A video transmitter inside a small aircraft gives off 1.5 W in a closed nose. Design the piece that carries this heat to moving air, 60,000 a year.

Measure from the centre of the transmitter's metal can: x across, y aft, z up from its top, millimetres.
- The can is 10 × 15. A soft pad of the same size, 1 thick, lies on it and should be squeezed to 0.7.
- Two ABS stands at (±12.4, −3.7) end at z 0.7 and take 1.4 mm screws.
- Air moves along both side walls, between y −11 and 0. The walls are at x ±18.4; the carrier plate below ends at x ±14.6, with its top at z −4.9.
- Rubber mounts, 6 across, stand at (±14.8, −14) and (±14, 11); posts, 3.5 across, at (±12.6, 2.5).
- Another circuit board begins at z 2.5.
- Surrounding air reaches 40 °C.

The heat has to travel sideways through a thin piece, since only 1.8 mm is free above the stands. I choose 0.6 mm aluminium sheet, which conducts about three times as well as steel. A progressive die pierces, trims and bends it, which suits 60,000 a year.

A flat plate, 21 × 26 mm, rests on the two stands at its wings' roots and holds the pad at 0.7 mm. One screw on each side of the pad squeezes it.

Two wings, 9 mm long, leave the plate between the rubber mounts. They bend down outside the carrier plate, 0.5 mm clear of it, and hang 14 mm deep in the moving air. Inside bend radii are 0.7 mm, a little over the sheet's thickness, so it doesn't crack.

Both faces together give about 1,600 mm², but only the wings, about 500 mm², hang in the draught, at 25 W/m²K. The plate's 1,100 mm² lie in nearly still air, at about 10. The rise is 1.5 / (25 × 0.0005 + 10 × 0.0011) = 64 K, to be tested.

The sheet thus reaches about 104 °C in air of 40 °C, and ABS stands soften under load from about 90 °C. I can't count on a draught over the plate to cool it further, since the circuit board above leaves a gap of only 1.2 mm. So I ask the carrier plate's designer to mould it and its stands in polycarbonate, which bears load up to about 125 °C. Polycarbonate takes a wider screw hole than ABS: 1.2 mm for these 1.4 mm screws.

Through a pad of 1.5 W/mK the can runs 5 K hotter than the sheet, at about 109 °C. The transmitter's maker has yet to confirm that it bears this.

CAD program (FreeCAD, mm):

```python
"""Heat spreader. Presses the thermal pad on the video module's can. The brief's datum, the centre of the can's top, is at (0, -50.5, 28.9) here."""

import FreeCAD as App
import Part
from FreeCAD import Vector

FINE_CLEAR = 1.6
VIDEO_Z = 26.3
CAN_H = 2.6
PAD_T = 1
PAD_SQUEEZE = 0.3
PAD_Z = VIDEO_Z + CAN_H - PAD_SQUEEZE  # underside of the pad at its free thickness: 0.3 below the can's top, so the sheet squeezes it to 0.7
SPREADER_Z, SPREADER_T, SPREADER_R, SPREADER_SCREW = PAD_Z + PAD_T, 0.6, 0.7, (12.4, -54.2)  # a screw on each side of the pad
SPREADER_W, SPREADER_FRONT, SPREADER_BACK = 21, -68, -42
WING_X, WING_FRONT, WING_BACK, WING_BOTTOM = 15.7, -60.4, -51.4, 16


def block(x, front, back, bottom, top):
    """A box from -x to x."""
    return Part.makeBox(2 * x, back - front, top - bottom, Vector(-x, front, bottom))


def bend(x, bottom, top, r):
    """A block along y, longer than the spreader, with its two top edges rounded."""
    bar = block(x, SPREADER_FRONT - 1, SPREADER_BACK + 1, bottom, top)
    edges = [e for e in bar.Edges if abs(e.CenterOfMass.z - top) < 1e-4 and abs(abs(e.CenterOfMass.x) - x) < 1e-4]
    return bar.makeFillet(r, edges)


top, inner = SPREADER_Z + SPREADER_T, WING_X - SPREADER_T
sheet = bend(WING_X, WING_BOTTOM, top, SPREADER_R + SPREADER_T).cut(bend(inner, WING_BOTTOM - 1, SPREADER_Z, SPREADER_R))

# the plan: a plate with a wing on each side, its corners rounded
side = SPREADER_W / 2
plan = block(side, SPREADER_FRONT, SPREADER_BACK, WING_BOTTOM - 1, top + 1)
plan = plan.fuse(block(WING_X + 1, WING_FRONT, WING_BACK, WING_BOTTOM - 1, top + 1)).removeSplitter()
corners = [e for e in plan.Edges
           if abs(e.Vertexes[0].Z - e.Vertexes[-1].Z) > 1 and abs(abs(e.CenterOfMass.x) - side) < 1e-4]
plan = plan.makeFillet(SPREADER_R, corners)
spreader = sheet.common(plan).removeSplitter()

# the lower corners of the wings
tips = [e for e in spreader.Edges if abs(e.CenterOfMass.z - WING_BOTTOM) < 1e-4 and abs(e.Length - SPREADER_T) < 1e-4]
spreader = spreader.makeFillet(SPREADER_R, tips)

x, y = SPREADER_SCREW
holes = [Part.makeCylinder(FINE_CLEAR / 2, SPREADER_T + 2, Vector(s * x, y, SPREADER_Z - 1)) for s in (1, -1)]
result = spreader.cut(holes).removeSplitter()
Part.show(result)
```
